Ten a year are needed of the lower left surface of an aircraft's tailplane. From the spar's axis at the centre rib, with x outboard and y aft, it lies on ribs at x = 0, 645 and 1290 mm. Its outside follows a symmetrical aerofoil of 400 mm chord, 64 mm thick, with its nose at y = -105 mm, and the ribs' edges lie 1.35 mm inside that. The fin's side stands at x = 1317.5 mm, and the elevator hinges at y = 170 mm. A servo inside turns about y = 40 mm. Its arm and the elevator's lever, both 60 mm long and between x = 6 and 11 mm, point down through this surface to a pushrod outside, and swing 25° each way. The matching right-hand surface meets this one at x = 0. Flight is at 38 m/s.

The surface only has to hold the aerofoil's shape between ribs, so it is thermoformed ABS with a 1.2 mm wall. It ends at the nose's foremost point, where it meets the upper skin, so it lifts off the tool without an undercut.

It runs from x = 0.08 to 1316 mm, which leaves 1.5 mm to the fin. Its rear edge stops 10 mm ahead of the hinge.

Both levers work right beside the centre rib, so their openings are notches in the inner edge, cut on the router.

- **Servo arm:** the notch reaches to x = 28 mm, and from y = -2 to 102 mm. At skin level the arm moves about 15 mm each way, so it stays clear at both ends of its swing.
- **Elevator lever:** the notch starts at y = 132 mm, runs out through the rear edge, and reaches x = 20 mm.

The 645 mm between ribs is long for this wall, so its stiffness needs a load test.

CAD program (build123d, mm):

```python
"""Tailplane servo skin, drawn upside down: x is outboard, y aft, and z points down in the aircraft."""

import math
from build123d import *

LEFT = -1
SEAM = 0.08  # each of two butted skins stops this short of their joint
THICKNESS = 0.16
PUSHROD = 130
SERVO_HATCH = (132, -26, 66)
SHROUD = 10  # fixed skins end this far ahead of a hinge
TAIL_LE, TAIL_CHORD, TAIL_HINGE, TAIL_WALL = -105, 400, 170, 1.2
TAILPLANE_HALF = 1316


def flat(face):
    return face if face.normal_at().Z > 0 else -face


def rounded(*corners):
    """A face through corners (x, y), or (x, y, radius)."""
    points, edges, ends = [Vector(c[0], c[1]) for c in corners], [], []
    for k, corner in enumerate(points):
        radius = corners[k][2] if len(corners[k]) > 2 else 0
        back, on = (points[k - 1] - corner).normalized(), (points[(k + 1) % len(points)] - corner).normalized()
        half = math.radians(back.get_angle(on)) / 2
        ends.append([corner + way * (radius / math.tan(half)) for way in (back, on)])
        if radius:
            edges.append(Edge.make_three_point_arc(ends[-1][0], corner + (back + on).normalized() * (radius / math.sin(half) - radius), ends[-1][1]))
    edges += [Edge.make_line(ends[k - 1][1], ends[k][0]) for k in range(len(ends)) if (ends[k - 1][1] - ends[k][0]).length > 1e-6]
    return flat(Face(Wire(edges)))


def pane(x0, x1, y0, y1, radius=0):
    return rounded((x0, y0, radius), (x1, y0, radius), (x1, y1, radius), (x0, y1, radius))


def prism(plane, face, start=-2000, end=2000):
    return Solid.extrude(plane.offset(start) * face, plane.z_dir * (end - start))


def cut_out(*faces):
    add(list(faces), mode=Mode.SUBTRACT)


def half_thickness(x):
    return 5 * (0.2969 * x**0.5 - 0.126 * x - 0.3516 * x**2 + 0.2843 * x**3 - 0.1036 * x**4)


def foil(lead, chord, camber, blunt, face, inset=0, end=None, thickness=THICKNESS, lap=0, count=12):
    """(y, z) along the upper (1) or lower (-1) face of an airfoil from its nose to end, that far inside. With lap it starts that far back on the other face."""

    def point(t):
        x = t * t
        return Vector(lead + chord * x, chord * camber * x * (1 - x) * (5.6 - 3.6 * x) + face * (math.copysign(chord * thickness * half_thickness(x), t) + blunt * x))

    end = lead + chord if end is None else end
    first, last = -math.sqrt(lap / chord), math.sqrt((end - lead) / chord)
    steps = [first + (last - first) * k / count for k in range(count + 1)]
    ways = [(point(t + 1e-4) - point(t - 1e-4)).normalized() for t in steps]
    points = [point(t) + Vector(way.Y, -way.X) * (face * inset) for t, way in zip(steps, ways)]
    points[-1] += ways[-1] * ((end - points[-1].X) / ways[-1].X)
    return [p + Vector(0, face * SEAM) for p in points]


def tail_foil(face, inset=0, end=TAIL_HINGE - SHROUD):
    return foil(TAIL_LE, TAIL_CHORD, 0, TAIL_WALL, face, inset, end)


def curve(points):
    return Edge.make_spline(points, parameters=list(range(len(points))))


def between(one, other):
    """The face between two curves through points."""
    return flat(Face(Wire([curve(one), Edge.make_line(one[-1], other[-1]), curve(other), Edge.make_line(other[0], one[0])])))


def wall_between(outer, inner, x):
    return Plane.YZ.offset(x) * between(outer, inner)


def servo_slots(station, hinge_y, open_end=0):
    x0, x1 = station + 3 - open_end, station + 28
    return {"SERVO SLOT": pane(x0, x1, hinge_y - PUSHROD - 42, hinge_y - PUSHROD + 62, 7), "HORN NOTCH": pane(x0, x1 - 8, hinge_y - 38, hinge_y + 10, 7)}


def servo_hatch(station, hinge_y, open_end=0):
    """The servo comes out here."""
    long, front, rear = SERVO_HATCH
    return pane(station - long, station - 7 + open_end, hinge_y - PUSHROD + front, hinge_y - PUSHROD + rear, 7)


def tail_skin(x0, x1):
    extrude(wall_between(tail_foil(1), tail_foil(1, TAIL_WALL), x0), x1 - x0, dir=(1, 0, 0))


def tailplane_openings(side):
    """Of the lower skins: the left one has the servo's arm, the right one its hatch."""
    return servo_slots(0, TAIL_HINGE, 20) if side == LEFT else {"SERVO HATCH": servo_hatch(TAILPLANE_HALF, TAIL_HINGE, 20)}


lower_side = LEFT

with BuildPart() as part:
    tail_skin(SEAM, TAILPLANE_HALF)
    if lower_side:
        cut_out(*(prism(Plane.XY, opening) for opening in tailplane_openings(lower_side).values()))

result = part.part
```
